Where a three-wire lead leaves a splash-proof servo case, it needs a seal that also takes pulls and bends; 100,000 a year, outdoors from -10 to 45 °C.
Measured from the lead's axis and the case's end face, the opening is a notch 6 mm wide through a 1.3 mm wall, its floor 1.1 mm below the axis and the upper shell's rim 1.35 mm above it. A bevel outside, from 0.8 mm above the axis downward, thins the wall to 0.54 mm at the notch's floor. The rim's outer 0.85 mm is cut back by 0.55 mm for the case's gasket, a 0.7 mm cord that crosses over the notch. Behind the wall is a pocket 8 mm wide and 0.9 mm deep, closed by two ribs with a 4.4 mm gap, and the upper shell's inner face continues upward there.
The wires are 1.3 mm in diameter, side by side and touching, and up to 8 mm is free outside the case.

Sealing three round wires and a square notch at once takes a soft part that is larger than its hole. Nitrile rubber does this and withstands grease. It is moulded to shape, with a slide forming the passage.

The neck is 0.15 mm oversize on each side, at the floor and at the rim, so closing the case squeezes it all round. Its top presses on the gasket's cord as well as on the rim, so the two seals join. The wires run in three 1.15 mm holes on a 1.3 mm pitch, joined by a thin slot. Each hole is 0.15 mm smaller than its wire and grips it.

Behind the wall a flange fills the 0.9 mm pocket. It rises 0.8 mm higher than the neck and hooks behind the upper shell. The wall holds it against a pull, the ribs against a push.

Outside, a 6.5 mm sleeve spreads the bend of the lead. It is about 6.6 × 3.5 mm at its fullest and narrows toward the mouth, so it gets softer where the wires come out.

The part in CadQuery (millimetres):

```python
"""Grommet. Origin on the lead's axis, at the case's end face."""

import cadquery as cq

WALL = 1.3
LOWER_SEAT = 3.55
LIP_T = 0.8
FLOOR = 1.1
LEAD_D = 1.3
LEAD_Z = 2.2
SLEEVE_L, SLEEVE_W, SLEEVE_T = 6.5, 6.6, 3.5
NECK_W, FLANGE_W, FLANGE_T, SQUEEZE, RIBBON_WEB = 6, 8, 0.9, 0.15, 0.5
GROMMET_IN = WALL + FLANGE_T


def lead_passage(start, end):
    """The section of the lead's ribbon, drawn small so that the rubber grips and seals each wire."""
    section = cq.Workplane("YZ", origin=(start, 0, 0))
    web = section.rect(2 * LEAD_D, RIBBON_WEB).extrude(end - start)
    wires = section.rarray(LEAD_D, 1, 3, 1).circle((LEAD_D - SQUEEZE) / 2).extrude(end - start)
    return web.union(wires)


def rounded_section(x, width, height, radius):
    """A rounded rectangle across the lead's axis."""
    return (
        cq.Workplane("YZ", origin=(x, 0, 0))
        .rect(width - 2 * radius, height - 2 * radius)
        .offset2D(radius)
        .val()
    )


under, seat = FLOOR - LEAD_Z - SQUEEZE, LOWER_SEAT - LEAD_Z + SQUEEZE

# Sleeve: swells a little from its root, then narrows to the mouth
sections = [
    rounded_section(-SLEEVE_L * along, SLEEVE_W - less, SLEEVE_T - less, 1.2 - less / 2)
    for along, less in ((0, 0.4), (0.7, 0), (1, 0.55))
]
sleeve = cq.Workplane(obj=cq.Solid.makeLoft(sections))

# Neck, and the flange that hooks behind the upper shell's rim
neck = cq.Workplane(origin=(0, 0, under)).box(
    WALL, NECK_W + 2 * SQUEEZE, seat - under, centered=(False, True, False)
)
flange = cq.Workplane(origin=(WALL, 0, under)).box(
    FLANGE_T, FLANGE_W, seat - under + LIP_T, centered=(False, True, False)
)

result = sleeve.union(neck).union(flange).cut(lead_passage(-SLEEVE_L, GROMMET_IN))
```
